- Two of these carry a cable tray behind a moving arm.
- Datum: the arm's front face; distances run backward from it.
- Arm: M5 threads facing down at 26 and 41 mm, in a notch that begins 16 mm behind the face. Along the arm, the notch's seat is flat over 41 mm. From the notch's seat to the arm's underside there are 13 mm, and nothing may hang lower.
- Tray: 132 mm wide, centred at 170 mm, standing on top of the part. Its M5 screws come from above at 121 and 219 mm, with 8 mm of thread length available.
- Tray, carrier and cables weigh about 3 kg together.
- Indoors; 40 a year.

Height settles the thickness. An M5 head takes 5 of the 13 mm under the arm, which leaves 8 mm for the bar. The same 8 mm gives the tray's screws their full thread.

It is a flat blank, laser-cut from 5052-H32 plate and tumbled, 213 × 40 mm with 4 mm corners. Two 5.5 mm holes take the arm's screws, and two M5 threads take the tray's.

Each bar carries about 15 N at 129 mm from the outer arm screw, or 1.9 N·m. Across the 34.5 mm left beside that hole, this gives about 5 N/mm². The sag at the tray's middle is near 0.1 mm, which a cable tray doesn't notice.

CAD program (build123d, mm):

```python
"""Tray bar. The arm's front face is at y = 615 and y runs backward; z runs up from the bar's underside."""

from build123d import *

CLEARANCE = {3: 3.4, 4: 4.5, 5: 5.5, 6: 6.6, 8: 9, 10: 11}
ARM_Y = 615
TRAY_SCREW_Y = 49
BAR_W = 40
BAR_T = 8
BAR_CORNER = 4
BAR_HOLES = (641, 656)
BAR_NOTCH_WALL = 16
Y_CARRIER_Y = 785
DOWN = (Align.CENTER, Align.CENTER, Align.MAX)
PZ = (0, 0, 1)
MZ = (0, 0, -1)


def facing(way, points):
    return [Plane(point, z_dir=way).location for point in points]


def drilled(places, d, depth):
    with Locations(*places):
        Cylinder(d / 2, depth, align=DOWN, mode=Mode.SUBTRACT)


def prism(plane, corners, amount, both=False, mode=Mode.ADD, radius=0):
    """A polygon on a plane, extruded along the plane's normal."""
    with BuildSketch(plane) as outline:
        Polygon(*corners, align=None)
        if radius:
            fillet(outline.vertices(), radius)
    extrude(outline.sketch, amount, dir=plane.z_dir, both=both, mode=mode)


def box(xs, ys, zs, mode=Mode.ADD, radius=0):
    prism(Plane.XY.offset(zs[0]), [(xs[0], ys[0]), (xs[1], ys[0]), (xs[1], ys[1]), (xs[0], ys[1])], zs[1] - zs[0], mode=mode, radius=radius)


def span(width, middle=0):
    return middle - width / 2, middle + width / 2


BAR_SEATS = facing(MZ, [(0, y, 0) for y in BAR_HOLES])
BAR_SPAN = (ARM_Y + BAR_NOTCH_WALL + 1, Y_CARRIER_Y + TRAY_SCREW_Y + 11)

with BuildPart() as bar:
    box(span(BAR_W), BAR_SPAN, (0, BAR_T), radius=BAR_CORNER)
    drilled(BAR_SEATS, CLEARANCE[5], BAR_T)
    drilled(facing(PZ, [(0, y, BAR_T) for y in span(2 * TRAY_SCREW_Y, Y_CARRIER_Y)]), 5, BAR_T)

result = bar.part
```
